The clearing blade of a tracked robot is a welded box. This piece closes its top and ties the curved face plates to the back plate.

Measure from the back plate's rear face (x = 0, forward), the centreline (y) and the back plate's top edge (z = 0). The back plate is 10 thick. The face plates form a shallow V. At z = 0 their rear surface lies at x = 208 on the centreline and falls back in a straight line to x = 56 at y = ±744; higher up it leans forward slightly. They end at z = 15. End plates stand with their inner faces at y = ±744. Three ribs, 20 thick, stand on the back plate's front at y = 0 and ±380; they reach forward to x = 110 and up to z = 0, where they are welded to this piece. All are S355.

The blade pushes with 25 kN, and rubble may put all of it on one end. This piece and a similar one at the bottom carry it back between face and back plate. The finished box is welded shut all round and then painted. One per robot, 60 robots a year.

In the box this plate works in its own plane, as a web between face and back. With 25 kN on one end, it and its partner below take 12.5 kN each. The weakest place is the end, where the plate is only 56 deep: 12,500 / (56 × 10) = 22 MPa in shear. 10 mm is far more than that needs. It matches the back plate, welds to it without burning through, and stands up to rubble falling on it.

The outline is a five-sided plate, 1,488 long, cut to the face plates' rear surface at its lower side, where they stand closest. It rests on the back plate's top edge, flush with its rear face. Its upper side lies 5 mm below the edge of the face plates, which leaves a corner for the weld.

This plate has no holes. The box must be vented while it is welded shut, but two 12 mm holes in the bottom plate, 30 from its rear edge and 300 to each side, do that alone: the ribs stop at least 16 short of the face plates, so the inside is one space. Those holes then stay open as drains. Vents up here would let rain and fire water run in onto bare steel, unless a disc were welded over each before painting. S355 plate, laser-cut flat.

The part in CadQuery (millimetres):

```python
"""Blade top.

x = 0 is the blade's pivot, 645 behind the back plate's rear face; z = 0 is the middle of this plate's thickness, 5 above the
back plate's top edge. Heights given to blade_x count from the pivot, 60 below that edge.
"""

import math
import cadquery as cq

SIDES = (-1, 1)


def cos(degrees):
    return math.cos(math.radians(degrees))


def tan(degrees):
    return math.tan(math.radians(degrees))


BLADE_Y, BLADE_T, BLADE_R, BLADE_SWEEP = 754, 10, 480, 11.6
BLADE_BACK = 645
BLADE_FACE = 707
BLADE_TOP = 75
BLADE_CROWN = 20

BLADE_POINT = BLADE_FACE + BLADE_Y * tan(BLADE_SWEEP)
BLADE_INNER_Y = BLADE_Y - BLADE_T


def blade_x(y, z, depth=0):
    """The mouldboard's face, or a depth behind it."""
    return BLADE_POINT - abs(y) * tan(BLADE_SWEEP) + (BLADE_R - math.sqrt((BLADE_R + depth) ** 2 - (z - BLADE_CROWN) ** 2)) / cos(BLADE_SWEEP)


z = BLADE_TOP - BLADE_T
t = BLADE_T

tip, end = (min(blade_x(y, z + s * t / 2, BLADE_T) for s in SIDES) for y in (0, BLADE_INNER_Y))

result = (
    cq.Workplane("XY")
    .polyline([(BLADE_BACK, -BLADE_INNER_Y), (end, -BLADE_INNER_Y), (tip, 0), (end, BLADE_INNER_Y), (BLADE_BACK, BLADE_INNER_Y)])
    .close()
    .extrude(t / 2, both=True)  # no vents: the bottom plate has them
)
```
